An octocopter's hub needs a cover against rain and sun, 50 a year, with its front toward -y; positions are from the hub's centre and heights from the arms' axes. It rests on M4 pillars at (±200, -140), 64 mm high, and (±200, 140), 74 mm high, clears electronics and cables up to 80 mm high near the middle, and carries three antennas on M8 threads, one on the roof's ridge at (0, 30) and two at (±236, 10) on seats 128 mm high. Eight arms leave the hub at 22.5° and every 45° onward, and each folds upright about a hinge at radius 290, with a lock 64 mm in diameter round it. The hinge's pins, with their screw heads, measure 67.3 mm across the arm.

A large thin shell at 50 a year suits vacuum forming: one raised tool, and everything that isn't shape is drilled or routed afterwards. ASA keeps its colour and toughness in the sun. The wall is 2.2 mm.

To leave the tool, the skirt leans 4° and the antenna turrets 7°, and the outer edges are rounded to 6 mm. Flat facets meeting at these edges stiffen the sheet. It will draw thinner on the turrets, which has to be measured on the first pieces.

The skirt hangs to 24 mm below the arms' axes. Each arm has a notch 72 mm wide from radius 255 outward, 4 mm wider than its lock on either side. The hinge pins' screw heads set this width, for at the two rear arms the skirt's edge passes right beside them. A notch of 68 mm would clear the lock but leave only 0.35 mm there; the screw holes let the canopy shift by 0.75 mm, so it could rub on them. 72 mm leaves 2.35 mm. The two front notches reach further in, and the skirt between them is cut away. Screw holes of 5.5 mm for M4 take up the spread of a formed sheet.

The model, in FreeCAD:

```python
"""Canopy."""

import math

import FreeCAD as App
import Part
from FreeCAD import Vector

ARMS = 8
ARM_ANGLES = [180 / ARMS + 360 / ARMS * k for k in range(ARMS)]
ARM_Z = 650  # the arms' axes over the floor
FRONT_ARMS = [5, 6]
CLEAR = {3: 3.4, 4: 4.5, 5: 5.5, 6: 6.6, 8: 9}  # clearance holes
HUB_GAP = 60
UPPER_T = 4
UPPER_BOTTOM = ARM_Z + HUB_GAP / 2
UPPER_TOP = UPPER_BOTTOM + UPPER_T
CANOPY_WALL, CANOPY_EDGE = 2.2, 6
SKIRT_Z, LEDGE_Z, SKIRT_DRAFT = -24, 36, 4
SKIRT_PLAN = (290, 325, 310)  # front, side and diagonal faces from the centre, at the ledge
PILLAR_H, PILLAR_AT = (30, 40), (200, 140)  # front, rear
WING_Z = [UPPER_TOP - ARM_Z + h + CANOPY_WALL for h in PILLAR_H]
SPINE_Z, SPINE_SLOPE, BACK_Z, RIDGE_Z, TURRET_Z = 83, 0.045, 92, 96, 128
TURRET_AT, TURRET_PLAN = (236, 10), [(30, -30), (37, 8), (16, 34)]
NOTCH_W, NOTCH_R, NOTCH_END, NOTCH_CORNER = 72, 255, 365, 12  # the hinge pins' screw heads measure 67.3 across the arm
FRONT_NOTCH_W, FRONT_NOTCH_R = 50, 205
VISOR_Y, VISOR_CUT = 284, (240, 26)  # the skirt is cut away between the front arms
MAST_Y = 30

UP = Vector(0, 0, 1)
STOCK, BEYOND = 1000, 4000  # the block a facet block is cut from, and the blocks that cut it
CUT_BOTTOM, CUT_H = -TURRET_Z, 3 * TURRET_Z  # cuts pass through the whole canopy


def corners(x, y):
    return [(sx * x, sy * y) for sy in (-1, 1) for sx in (-1, 1)]


def both_sides(points):
    return points + [(-x, y) for x, y in points[::-1]]


CANOPY_SCREWS = corners(*PILLAR_AT)


def octagon(front, side, diagonal):
    a, b = diagonal * math.sqrt(2) - side, diagonal * math.sqrt(2) - front
    return both_sides([(b, -front), (side, -a), (side, a), (b, front)])


def centred_block(size, bottom):
    return Part.makeBox(size, size, size, Vector(-size / 2, -size / 2, bottom))


def facet_block(plan, top, bottom, draft, inset, slope=0):
    """A drafted block with rounded edges: that plan at the height top, where y = 0 if its roof slopes; inset gives the room inside it."""
    lean = math.radians(draft)
    points = [Vector(x, y, top) for x, y in plan]
    facets = [(Vector(0, 0, top), Vector(0, -slope, 1).normalize())]  # a point and the outward normal
    for i, p in enumerate(points):
        outward = (p - points[i - 1]).normalize().cross(UP)  # the plan runs counterclockwise
        facets.append((p, outward * math.cos(lean) + UP * math.sin(lean)))
    block = centred_block(STOCK, bottom)
    for point, normal in facets:
        place = App.Placement(point - normal * inset, App.Rotation(UP, normal))
        block = block.cut(centred_block(BEYOND, 0).transformed(place.toMatrix()))
    block = block.Solids[0]
    return block.makeFillet(CANOPY_EDGE - inset, [e for e in block.Edges if e.CenterOfMass.z > bottom + 0.01])


def canopy_body(inset, bottom):
    front, side, diagonal = SKIRT_PLAN
    sunk = WING_Z[0] - 6
    body = facet_block(octagon(front, side, diagonal), LEDGE_Z, bottom, SKIRT_DRAFT, inset)
    blocks = [
        facet_block(octagon(front - 18, side - 18, diagonal - 18), WING_Z[0], LEDGE_Z - 5, 16, inset),  # brow
        facet_block(both_sides([(290, -12), (290, 96), (132, 254)]), WING_Z[1], sunk, 35, inset),  # rear wings
        facet_block(both_sides([(118, -248), (150, -216), (150, 20)]), SPINE_Z, sunk + 0.5, 35, inset, SPINE_SLOPE),  # spine
        facet_block(both_sides([(100, -146), (64, 6)]), SPINE_Z + 4, sunk + 1, 45, inset, SPINE_SLOPE),  # bonnet
        facet_block(both_sides([(146, 2), (146, 200), (116, 230)]), BACK_Z, sunk + 1.5, 36, inset),  # back
        facet_block(both_sides([(14, 12), (62, 44), (56, 216)]), RIDGE_Z, sunk + 12, 45, inset),  # ridge
    ]
    for s in (-1, 1):
        plan = [(s * TURRET_AT[0] + x, TURRET_AT[1] + y) for x, y in both_sides(TURRET_PLAN)]
        blocks.append(facet_block(plan, TURRET_Z, sunk - 1, 7, inset))
    for block in blocks:
        body = body.fuse(block)
    return body


def canopy_notch(front=False):
    """What is routed out for an arm that lies along +x."""
    edge = [(FRONT_NOTCH_R, FRONT_NOTCH_W / 2)] * front + [(NOTCH_R, NOTCH_W / 2), (NOTCH_END, NOTCH_W / 2)]
    outline = [Vector(r, -v, CUT_BOTTOM) for r, v in edge] + [Vector(r, v, CUT_BOTTOM) for r, v in edge[::-1]]
    notch = Part.Face(Part.makePolygon(outline + outline[:1])).extrude(UP * CUT_H)
    upright = [e for e in notch.Edges if e.BoundBox.ZLength > 1]
    return notch.makeFillet(NOTCH_CORNER, [e for e in upright if not edge[0][0] + 1 < e.CenterOfMass.x < NOTCH_END - 1])


def visor_cut():
    length, width = VISOR_CUT
    cut = Part.makeBox(length, width, CUT_H, Vector(-length / 2, -VISOR_Y - width, CUT_BOTTOM))
    return cut.makeFillet(NOTCH_CORNER, [e for e in cut.Edges if e.BoundBox.ZLength > 1])


def hole(x, y, diameter):
    return Part.makeCylinder(diameter / 2, CUT_H, Vector(x, y, CUT_BOTTOM))


TURRETS = [(s * TURRET_AT[0], TURRET_AT[1]) for s in (-1, 1)]

canopy = canopy_body(0, SKIRT_Z).cut(canopy_body(CANOPY_WALL, SKIRT_Z - 20))
for k, angle in enumerate(ARM_ANGLES):
    canopy = canopy.cut(canopy_notch(k in FRONT_ARMS).rotated(Vector(0, 0, 0), UP, angle))
canopy = canopy.cut(visor_cut())
for x, y in CANOPY_SCREWS:
    canopy = canopy.cut(hole(x, y, CLEAR[5]))
for x, y in TURRETS + [(0, MAST_Y)]:
    canopy = canopy.cut(hole(x, y, CLEAR[8]))

result = canopy
Part.show(result)
```
